We need a guide for a toothed bar that slides up and down through a housing at 500 mm/s, dry. Datum: the bar's axis at the housing's top face, y to the back.

The bar is 11.9 mm round, with its teeth facing forward. The housing offers a 15 mm bore, 64 mm long, and at its foot a slot that runs from side to side, 17.2 mm wide and 1.5 mm deep, closed from below by a plate with a 13 mm hole. Where the bore meets the slot, its edge has a 0.5 mm chamfer. From 10 to 53.5 mm down, the housing is open in front, as far back as y 4.5. A 38 mm pinion reaches in there, its axis 22.3 mm in front and 31.5 mm down. It pushes the bar backward with up to 40 N, and side loads on the arm cock the bar. Make 1,700 a year.

The bar must be held at both ends of the bore against cocking and backed where the pinion pushes it, yet stay open in front. One tube does this: a ring above the window, a ring below it, and a back between them with a running face about 8 mm wide.

It is moulded lying down in a dry-running acetal compound. The cavity half forms the window, whose ends have 1° of draft, and a slide from each end forms a ring's bore. The bore is 12.2 mm, which leaves 0.3 mm on the bar, and widens to 12.4 mm at the ends so that the slides let go.

The outside is 14.9 mm, a loose fit in the seat, with a wall of 1.35 mm. A flange 19 mm across and 1.5 mm thick, trimmed to 17 mm, fills the slot's depth. The plate below traps it, and its flats keep the window facing the pinion, so no screws are needed.

The model, in build123d:

```python
"""Rack guide. Two rings guide the rack, and the back between them takes the push of the mesh. Origin: the middle of the top end."""

import math
from build123d import *

LEAD_IN = 0.5
EDGE = 0.3
HOUSING_H = 64
WINDOW_TOP = 10
WINDOW_BOTTOM = 53.5
WINDOW_FLOOR = 4.5
GUIDE_D = 14.9
GUIDE_BORE = 12.2
GUIDE_FLARE = 0.2
GUIDE_FLANGE_D, GUIDE_FLANGE_AF, GUIDE_FLANGE_T = 19, 17, 1.5
GUIDE_WINDOW_R = 0.8
DRAFT = 1
HANGING = (Align.CENTER, Align.CENTER, Align.MAX)


def circles(part, diameter):
    """The circular edges of that diameter."""
    return part.edges().filter_by(GeomType.CIRCLE).filter_by(lambda e: abs(2 * e.radius - diameter) < 0.001)


def rims(part, diameter, end):
    """The lowest (0) or highest (-1) circular edges of that diameter."""
    return circles(part, diameter).group_by(Axis.Z)[end]


def guide_window():
    """The guide's window seen from the side, in y and z, with draft on both ends."""
    open_y = -GUIDE_D
    lean = (WINDOW_FLOOR - open_y) * math.tan(math.radians(DRAFT))
    with BuildSketch(Plane.YZ) as window:
        Polygon((WINDOW_FLOOR, -WINDOW_TOP), (open_y, lean - WINDOW_TOP), (open_y, -lean - WINDOW_BOTTOM), (WINDOW_FLOOR, -WINDOW_BOTTOM), align=None)
        fillet(window.vertices().filter_by(lambda v: v.X > 0), GUIDE_WINDOW_R)
    return window.sketch


window, bore, flare = guide_window(), GUIDE_BORE / 2, GUIDE_FLARE / 2
with BuildPart() as guide:
    Cylinder(GUIDE_D / 2, HOUSING_H, align=HANGING)
    with BuildSketch(Plane.XY.offset(-HOUSING_H)):
        Circle(GUIDE_FLANGE_D / 2)
        Rectangle(GUIDE_FLANGE_D, GUIDE_FLANGE_AF, mode=Mode.INTERSECT)
    extrude(amount=GUIDE_FLANGE_T)
    fillet(rims(guide, GUIDE_D, 0), LEAD_IN)
    with BuildSketch(Plane.XZ):  # the bore widens through each ring toward its end
        Polygon((0, 0), (0, -HOUSING_H), (bore + flare, -HOUSING_H), (bore, -WINDOW_BOTTOM), (bore, -WINDOW_TOP), (bore + flare, 0), align=None)
    revolve(axis=Axis.Z, mode=Mode.SUBTRACT)
    chamfer(circles(guide, 2 * (bore + flare)) + rims(guide, GUIDE_D, -1), EDGE)
    extrude(window, amount=GUIDE_D, both=True, mode=Mode.SUBTRACT)

result = guide.part
```
